In an outdoor power-factor cabinet, the feeder's insulated cores climb the inside of the left wall. Two supports hold them there.

- The wall is flat 1.5 mm stainless 304. Measured from the cabinet's front and underside, the supports are centred 290 mm back, at heights of 295 and 440 mm.
- The cores run upright in a bundle about 24 mm across, with its axis 26 mm off the wall. They must not lie across a cut edge.
- An installer binds them on site with a cable tie, threaded from the front.
- Free wall: from 190 to 315 mm back.
- Their copper weighs (3 × 25 + 2 × 16) × 0.0089 = 0.95 kg/m. In a 6 kA fault, peaking at 10.2 kA, cores 8.7 mm apart repel each other with 2×10⁻⁷ × 10,200² / 0.0087 × 0.87 = 2.1 kN/m.
- Air from -25 to 53 °C; no upkeep.
- 400 a year.

The bundle's axis is 26 mm off the wall and its radius is 12 mm, so its seat must stand 14 mm high. A strip folded into a hat does this in one piece. It is laser-cut from 1.5 mm stainless 304, the same steel as the wall, and given four bends. Its two feet, each 15 mm long, take spot welds, so no screw pierces the weather skin.

The hat runs upright, along the cores. They therefore leave its 25 mm top over bends of 3 mm radius, while the cut edges lie alongside them. The tunnel beneath measures 22 × 12.5 mm and opens toward the door, so the tie can be threaded from the front.

The tie closes round both the bundle and the top of the hat. When a fault drives the cores apart, that force stays largely within the loop and does not pull on the welds. The strip is 16 mm wide, and the corners of its feet are rounded to 3 mm.

The loop must bear that force. Each tie holds about 0.2 m of the cores, so a core pushes on it with 2.1 × 0.2 = 0.42 kN. With the three line cores in a triangle, this strains the tie to 0.42 / √3 = 0.24 kN. A common tie 4.8 mm wide holds only 0.22 kN; use one 7.6 mm wide, which holds 0.53 kN.

The tie bends over the two cut edges of the hat's top. Left sharp, they could cut it under this pull, so all the strip's edges are rounded to 0.5 mm on both faces before it is folded.

CAD program (CadQuery, mm):

```python
"""Tie bridge. Carries the supply's cores on the left wall, in reach from the door.

Drawn lying down, about its own middle: x runs down the wall, y to the cabinet's back, and z = 0 is the wall's inner face.
"""

import cadquery as cq

SKIN = 1.5
BRIDGE_SPAN, BRIDGE_H, BRIDGE_W, BRIDGE_FOOT = 25, 14, 16, 15
EDGE_R = 0.5  # the tie bends over the cut edges of the top

span = BRIDGE_SPAN
high = BRIDGE_H
wide = BRIDGE_W

x, foot = span / 2, span / 2 + BRIDGE_FOOT

# Section of the folded sheet, with sharp bends
strip = (
    cq.Workplane("XZ")
    .polyline([
        (foot, SKIN), (x, SKIN), (x, high), (-x, high), (-x, SKIN), (-foot, SKIN),
        (-foot, 0), (-x + SKIN, 0), (-x + SKIN, high - SKIN),
        (x - SKIN, high - SKIN), (x - SKIN, 0), (foot, 0),
    ])
    .close()
    .extrude(wide / 2, both=True)
)

# Inside of the bends, then outside
strip = (
    strip.edges("|Y")
    .edges(cq.selectors.BoxSelector((-x - 1, -wide, SKIN / 2), (x + 1, wide, high - SKIN / 2)))
    .fillet(SKIN)
)
strip = (
    strip.faces("<Z or >Z")
    .edges("|Y")
    .edges(cq.selectors.BoxSelector((-x - 1, -wide, -1), (x + 1, wide, high + 1)))
    .fillet(2 * SKIN)
)

# Corners of the feet
strip = strip.faces("<X or >X").edges("|Z").fillet(3)

# Cut edges on both faces of the strip; the rounding runs on round the bends and the feet
result = strip.faces("<Y or >Y").edges("|X").fillet(EDGE_R)
```
